This gear passes a servomotor's torque to the sun sleeve of a hollow reducer, round a fixed 80 mm cable pipe. Its mate is a module 3 pinion with 25 teeth, 26 mm wide, at 165 mm centre distance; the reduction is 3.4:1. The motor peaks at 68 N m and 4,000 rpm.

Take the face toward the reducer as zero. The sun sleeve bears on it with a flange 164 mm across, a 98 mm spigot 5 mm high and six M8 threads on a 144 mm circle, 14 mm deep. The pinion's teeth reach from 2 mm below zero to 24 mm above. A thin ball bearing, 100 × 125 × 13 mm, supports the gear from 24 to 37 mm. Everything runs in grease, and 200 are wanted yearly.

A ratio of 3.4 on 25 teeth gives 85 teeth, 261 mm over the tips. The teeth are 22 mm wide, so the pinion overlaps them by 2 mm at each side and axial error costs no contact. The peak tooth force is 68 / 0.0375 = 1,810 N, about 60 MPa at the root.

The blank is turned from 16MnCr5, hobbed and carburised. The bearing seat is then ground, and the recess for the sun's spigot, at the other end, is ground true to it, so that sun and gear turn about the same axis. Last, the flanks are honed, running on that seat: carburising warps them, and they meet the pinion at up to 15.7 m/s. The seat is 100.01 mm, a light press for the inner ring.

An 86 mm bore clears the pipe by 3 mm all round. The six screw heads sink into counterbores 10 mm deep, which leaves 12 mm under each head, and an M8 × 25 reaches 13 mm into the sleeve.

The model, in FreeCAD:

```python
"""J1 centre gear. The face toward the reducer, the brief's zero, lies at z = 330; z rises toward the bearing."""

import math
import FreeCAD as App
import Part
from FreeCAD import Vector


def polar(radius, angle):
    return Vector(radius * math.cos(math.radians(angle)), radius * math.sin(math.radians(angle)), 0)


def ring(radius, count, first=0):
    return [polar(radius, first + 360 * k / count) for k in range(count)]


SNUG = 0.005
LEAD = 0.5  # lead-in chamfer
MODULE, TEETH, LOW, HIGH = 3, 85, 330, 352
BACKLASH = 0.1  # taken off each tooth
TIP = MODULE * (TEETH + 2) / 2
J1_BEARING_AT = 354
J1_BEARING_END = J1_BEARING_AT + 13
SUN_SPIGOT_R, SUN_SPIGOT = 49, 5
# The rim stands 2 beyond the tooth tips; the teeth trim it.
CENTRE_GEAR_BLANK = [
    (43, LOW + SUN_SPIGOT + 1),
    (SUN_SPIGOT_R, LOW + SUN_SPIGOT + 1),
    (SUN_SPIGOT_R, LOW, LEAD),
    (TIP + 2, LOW),
    (TIP + 2, HIGH),
    (54, HIGH),
    (54, J1_BEARING_AT),
    (50 + SNUG, J1_BEARING_AT),
    (50 + SNUG, J1_BEARING_END, LEAD),
    (43, J1_BEARING_END, LEAD),
]
SUN_SPOTS = ring(72, 6)
SUN_SCREW_D = 9  # clearance for M8
SUN_SUNK_D, SUN_SUNK = 15, 10  # counterbore


def chamfered(profile):
    """The corners of a turned profile (r, z) or (r, z, chamfer), with the chamfers cut."""
    points = []
    for k, (r, z, *size) in enumerate(profile):
        for other in (profile[k - 1], profile[(k + 1) % len(profile)]) if size else ():
            share = size[0] / math.dist((r, z), other[:2])
            points.append((r + (other[0] - r) * share, z + (other[1] - z) * share))
        if not size:
            points.append((r, z))
    return points


def turn(profile):
    points = [Vector(r, 0, z) for r, z in chamfered(profile)]
    face = Part.Face(Part.makePolygon(points + points[:1]))
    return face.revolve(Vector(0, 0, 0), Vector(0, 0, 1), 360)


def tooth_flank(module, teeth, backlash):
    """Radius and half angle of an involute tooth of 20 degrees, from root to tip."""
    pitch = module * teeth / 2
    base = pitch * math.cos(math.radians(20))
    involute = lambda r: math.tan(math.acos(min(1, base / r))) - math.acos(min(1, base / r))
    start = max(base, pitch - module)
    radii = [pitch - 1.25 * module] + [start + (pitch + module - start) * k / 2 for k in range(3)]
    return [(r, math.degrees((math.pi * module / 2 - backlash) / 2 / pitch + involute(pitch) - involute(r))) for r in radii]


def gear_outline(module, teeth, backlash):
    flank, edges = tooth_flank(module, teeth, backlash), []
    for k in range(teeth):
        rise, fall = ([polar(r, 360 * k / teeth + way * half) for r, half in flank] for way in (-1, 1))
        following = polar(flank[0][0], 360 * (k + 1) / teeth - flank[0][1])
        edges += [
            Part.LineSegment(rise[0], rise[1]).toShape(),
            Part.Arc(rise[1], rise[2], rise[3]).toShape(),
            Part.LineSegment(rise[3], fall[3]).toShape(),
            Part.Arc(fall[3], fall[2], fall[1]).toShape(),
            Part.LineSegment(fall[1], fall[0]).toShape(),
            Part.LineSegment(fall[0], following).toShape(),
        ]
    return Part.Face(Part.Wire(edges))


blank = turn(CENTRE_GEAR_BLANK)

# The toothed prism runs past both ends of the blank
outline = gear_outline(MODULE, TEETH, BACKLASH)
outline.translate(Vector(0, 0, LOW - 1))
toothed = outline.extrude(Vector(0, 0, J1_BEARING_END - LOW + 2))
gear = blank.common(toothed)

# sun screws
tools = []
for spot in SUN_SPOTS:
    tools.append(Part.makeCylinder(SUN_SCREW_D / 2, HIGH - LOW + 0.5, spot + Vector(0, 0, LOW - 0.5)))
    tools.append(Part.makeCylinder(SUN_SUNK_D / 2, SUN_SUNK, spot + Vector(0, 0, HIGH - SUN_SUNK)))

result = gear.cut(tools)
Part.show(result)
```
